- Carries one linear guide rail on the inner face of the gun's right side plate.
- Datum: the rail's rear end, the plate's inner face, and the electrode axis for heights.
- Rail: 260 × 15 mm, base at height 24, centreline 26.5 mm from the plate. M4 screws from 10 mm forward, every 60 mm.
- Holes in the plate (forward, height):
  - 9 mm: (51, 0), (51, -25)
  - 6.6 mm: (117, 40), (230, 40)
  - 8 mm dowels: (51, 40), (200, 40)
- Lid: flat, underside at height 78; M4 screws 4 mm from the plate, at 85, 159 and 233 forward.
- Moving parts: above height 28.5 they come to 9.5 mm from the plate. Below height 8 stay within 20 mm of it, and elsewhere within 40 mm.
- Load: 2.3 kN per guide block, up or down, with two blocks 50 mm apart.
- Nothing is to be reamed at assembly.

The rail stands 26.5 mm off the plate, so its load tries to roll the carrier. An angle milled from 6061-T6 answers that: an upright web against the plate, and a ledge 12 mm thick under the whole rail.

The web is 8 mm thick, which leaves 1.5 mm to the moving parts. Below the ledge a 14 mm leg gives the two M8 threads more length and holds the carrier low down, against the roll. A shoulder 3 mm high sets the rail's line, and it stays 1.5 mm below the blocks.

Two dowels place the carrier. The rear one has an 8 mm hole. The front one has a slot of 10 × 8.04 mm along the rail, which levels it and takes up errors in spacing, so nothing needs reaming. Rail seat, hole and slot are cut in one set-up, because their relation decides where the electrode points. The web rises to 78 mm and takes three M4 threads for the lid.

The model, in FreeCAD:

```python
"""Right carrier, drawn as the left one and mirrored.

x runs rearward, with the rail's rear end at x = -40; y is the height from the electrode axis.
The plate's inner face is z = 0, and the finished part lies on its -z side.
"""

import FreeCAD as App
import Part
from FreeCAD import Vector
from math import radians, sin, tan

DRILL_POINT = 140
SLIP_FIT = 0.04
G18, G14, G38 = 9.73, 13.16, 16.66
THREADS = {4: (0.7, 3.3), 5: (0.8, 4.2), 6: (1, 5), 8: (1.25, 6.8), 10: (1.5, 8.5), 12: (1.75, 10.2), 14: (1.5, 12.5), 16: (2, 14), 24: (1.5, 22.5),
           G18: (0.907, 8.8), G14: (1.337, 11.8), G38: (1.337, 15.25)}
PLATE_GAP = 125
INNER = PLATE_GAP / 2
RAIL_X = 36
RAIL_Y = -170
RAIL_Z = 24
RAIL_L = 260
RAIL_W = 15
RAIL_PITCH = 60
RAIL_SCREW_YS = [RAIL_Y + k * RAIL_PITCH for k in range(-2, 3)]
CARRIER_T, LEG_T, LEDGE_X, LEDGE_Z, SHOULDER_H, CARRIER_TOP = 8, 14, 27, 12, 3, 78
CARRIER_REAR, CARRIER_FRONT = RAIL_Y + RAIL_L / 2, RAIL_Y - RAIL_L / 2
CARRIER_OUTLINE = [(CARRIER_REAR, LEDGE_Z, 0), (CARRIER_REAR, 36, 4), (-80, 56, 8), (-100, 56, 8), (-112, CARRIER_TOP, 4), (-284, CARRIER_TOP, 6),
                   (CARRIER_FRONT, 54, 4), (CARRIER_FRONT, LEDGE_Z, 0), (-104, LEDGE_Z, 8), (-104, -36, 6), (-78, -36, 6), (-78, LEDGE_Z, 8)]
LEG_SCREWS, CARRIER_SCREWS, CARRIER_DOWELS = [(-91, 0), (-91, -25)], [(-157, 40), (-270, 40)], [(-91, 40), (-240, 40)]
DOWEL_SLOT = (10, 8 + SLIP_FIT)  # the rear dowel places the carrier; the front one only levels it, in a slot along the rail
SHIELD_Y = -199
SHIELD_PITCH = 74
SHIELD_SCREW_YS = [SHIELD_Y + k * SHIELD_PITCH for k in (-1, 0, 1)]
SHIELD_THREAD = 9
Y, Z = Vector(0, 1, 0), Vector(0, 0, 1)


def point_depth(d):
    return d / 2 / tan(radians(DRILL_POINT / 2))


def rounded(corners):
    """A polygon with a radius at each corner."""
    points = [Vector(u, v, 0) for u, v, _ in corners]
    bends = []
    for i, (_, _, r) in enumerate(corners):
        p = points[i]
        back = (points[i - 1] - p).normalize()
        ahead = (points[(i + 1) % len(points)] - p).normalize()
        half = back.getAngle(ahead) / 2
        setback = r / tan(half)
        middle = p + (back + ahead).normalize() * (r / sin(half) - r)
        bends.append((p + back * setback, middle, p + ahead * setback, r))
    edges = []
    for i, (start, middle, end, r) in enumerate(bends):
        if r:
            edges.append(Part.Arc(start, middle, end).toShape())
        edges.append(Part.LineSegment(end, bends[(i + 1) % len(bends)][0]).toShape())
    return Part.Face(Part.Wire(edges))


def tapped(d, depth, point, direction):
    """A blind thread; its tap drill goes two pitches deeper."""
    pitch, core = THREADS[d]
    end = depth + 2 * pitch
    thread = Part.makeCylinder(d / 2, depth, point, direction)
    drill = Part.makeCylinder(core / 2, end - depth, point + direction * depth, direction)
    tip = Part.makeCone(core / 2, 0, point_depth(core), point + direction * end, direction)
    return thread.multiFuse([drill, tip])


def brick(xs, ys, zs):
    """A box between two values on each axis."""
    sizes = [abs(b - a) for a, b in (xs, ys, zs)]
    return Part.makeBox(*sizes, Vector(min(xs), min(ys), min(zs)))


def dowel_slot(dowels):
    """The slot for the second of two dowels; it points at the first."""
    first, second = [Vector(x, y, 0) for x, y in dowels]
    length, width = DOWEL_SLOT
    r = width / 2
    along = (second - first).normalize()
    side = Z.cross(along) * r
    a = second - along * (length / 2 - r)
    b = second + along * (length / 2 - r)
    return Part.Face(Part.Wire([
        Part.LineSegment(a - side, b - side).toShape(),
        Part.Arc(b - side, b + along * r, b + side).toShape(),
        Part.LineSegment(b + side, a + side).toShape(),
        Part.Arc(a + side, a - along * r, a - side).toShape(),
    ]))


def make_left_carrier():
    web = rounded(CARRIER_OUTLINE).extrude(Z * CARRIER_T)
    # the leg's profile runs up into the ledge
    leg = rounded(CARRIER_OUTLINE[7:] + [(CARRIER_REAR, LEDGE_Z, 0), (CARRIER_REAR, RAIL_Z, 0), (CARRIER_FRONT, RAIL_Z, 0)]).extrude(Z * LEG_T)
    ledge = brick((CARRIER_FRONT, CARRIER_REAR), (LEDGE_Z, RAIL_Z), (0, INNER - LEDGE_X))
    shoulder = brick((CARRIER_FRONT, CARRIER_REAR), (RAIL_Z, RAIL_Z + SHOULDER_H), (0, INNER - RAIL_X - RAIL_W / 2))
    carrier = web.fuse(leg).fuse(ledge).fuse(shoulder).removeSplitter()

    holes = []
    for x, y in [*LEG_SCREWS, CARRIER_DOWELS[0]]:  # M8 threads and the rear dowel's hole
        holes.append(Part.makeCylinder(8 / 2, LEG_T, Vector(x, y, 0)))
    holes.append(dowel_slot(CARRIER_DOWELS).extrude(Z * CARRIER_T))
    for x, y in CARRIER_SCREWS:  # M6 threads
        holes.append(Part.makeCylinder(6 / 2, CARRIER_T, Vector(x, y, 0)))
    for y in RAIL_SCREW_YS:  # M4 threads
        holes.append(Part.makeCylinder(4 / 2, RAIL_Z - LEDGE_Z, Vector(y, RAIL_Z, INNER - RAIL_X), Y * -1))
    for y in SHIELD_SCREW_YS:
        holes.append(tapped(4, SHIELD_THREAD, Vector(y, CARRIER_TOP, CARRIER_T / 2), Y * -1))
    for hole in holes:
        carrier = carrier.cut(hole)
    return carrier.removeSplitter()


result = make_left_carrier().mirror(Vector(0, 0, 0), Z)
Part.show(result)
```
